- Target that tells an 8 mm inductive switch where a gripper jaw stands. The switch looks straight down on the middle of the jaw's back.
- Sits in a T-slot along the jaw. From the slot's floor, z = 0: 12 wide up to z 2, then 9 wide up to the jaw's back at z 6.45. The housing passes over at z 6.6.
- The slot's straight part is 20.5 long and open at one end. The target must be settable over at least 14 of it.
- It is set and locked from above, through the switch's empty 8 mm hole.
- The jaw travels 10 mm; the switch must be off at the other end of travel.
- Greasy surroundings, no load but the jaw's starts and stops. 600 a year.

The key comes through an 8 mm hole from above, so the lock has to work from the top and stay below z 6.6. I give the cam a T section with an M3 thread right through. A set screw in it pushes on the slot's floor and jacks the foot up against the lips.

The foot is 1.7 mm high in a 2 mm space, which leaves 0.3 mm to lift. It is 11.7 mm wide, so each lip holds it over 1.35 mm. Jacked up, the 5.9 mm high cam ends at z 6.2, 0.4 mm under the housing.

A length of 6 mm leaves 14.5 mm of setting range. Centred under the switch at one end of travel, the cam's edge is 3 mm clear of the switch's rim at the other.

C45 flat bar is magnetic, as the switch wants, and holds the M3 thread. It is milled, tumbled and blackened.

CAD program (build123d, mm):

```python
"""Switching cam. Heights on it count from its underside, which lies 0.3 above the slot's floor when jacked up.
CAM_Z (underside) and CAM_LIP_Z (underside of the slot's lips) count from the jaw's finger face, 16 below the slot's floor."""

from math import radians, tan
from build123d import *

UP = (0, 0, 1)
STANDING = (Align.CENTER, Align.CENTER, Align.MIN)
SIDES = (1, -1)
DRILL_POINT = 140
EDGE = 0.3
CAM_NECK_W = 9
CAM_FOOT_W = 12
CAM_LIP_Z = 18
CAM_L = 6
CAM_Z = 16.3
CAM_H = 5.9
CAM_PLAY = 0.15


def bore(spots, way, d, depth, lead=0.0, point=False):
    """Cuts flat-bottomed holes from the piece being built, with a 45 degree lead-in or countersink."""
    with Locations(*[Plane(spot, z_dir=way) for spot in spots]):
        Cylinder(d / 2, depth, align=STANDING, mode=Mode.SUBTRACT)
        if lead:
            Cone(d / 2 + lead, d / 2, lead, align=STANDING, mode=Mode.SUBTRACT)
        if point:
            with Locations((0, 0, depth)):
                Cone(d / 2, 0, d / 2 / tan(radians(DRILL_POINT / 2)), align=STANDING, mode=Mode.SUBTRACT)


def level(z):
    return Plane.XY.offset(z)


def outline(*points):
    """A face through corner points, whichever way round they run."""
    turn = sum(a[0] * b[1] - a[1] * b[0] for a, b in zip(points, points[1:] + points[:1]))
    with BuildSketch() as sketch:
        Polygon(*(points if turn > 0 else points[::-1]), align=None)
    return sketch.sketch


def band(x0, x1, y0, y1):
    return outline((x0, y0), (x1, y0), (x1, y1), (x0, y1))


def rounded(centre, length, width, radius):
    with BuildSketch() as sketch:
        with Locations(centre):
            RectangleRounded(length, width, radius)
    return sketch.sketch


def cam_outline(width):
    return rounded((0, 0), CAM_L, width - 2 * CAM_PLAY, EDGE)


with BuildPart() as cam:
    extrude(cam_outline(CAM_FOOT_W), CAM_H)
    for s in SIDES:
        extrude(level(CAM_LIP_Z - CAM_Z) * band(-CAM_L, CAM_L, s * (CAM_NECK_W / 2 - CAM_PLAY), s * CAM_FOOT_W), CAM_H, mode=Mode.SUBTRACT)
    bore([(0, 0, 0)], UP, 3, CAM_H)

result = cam.part
```
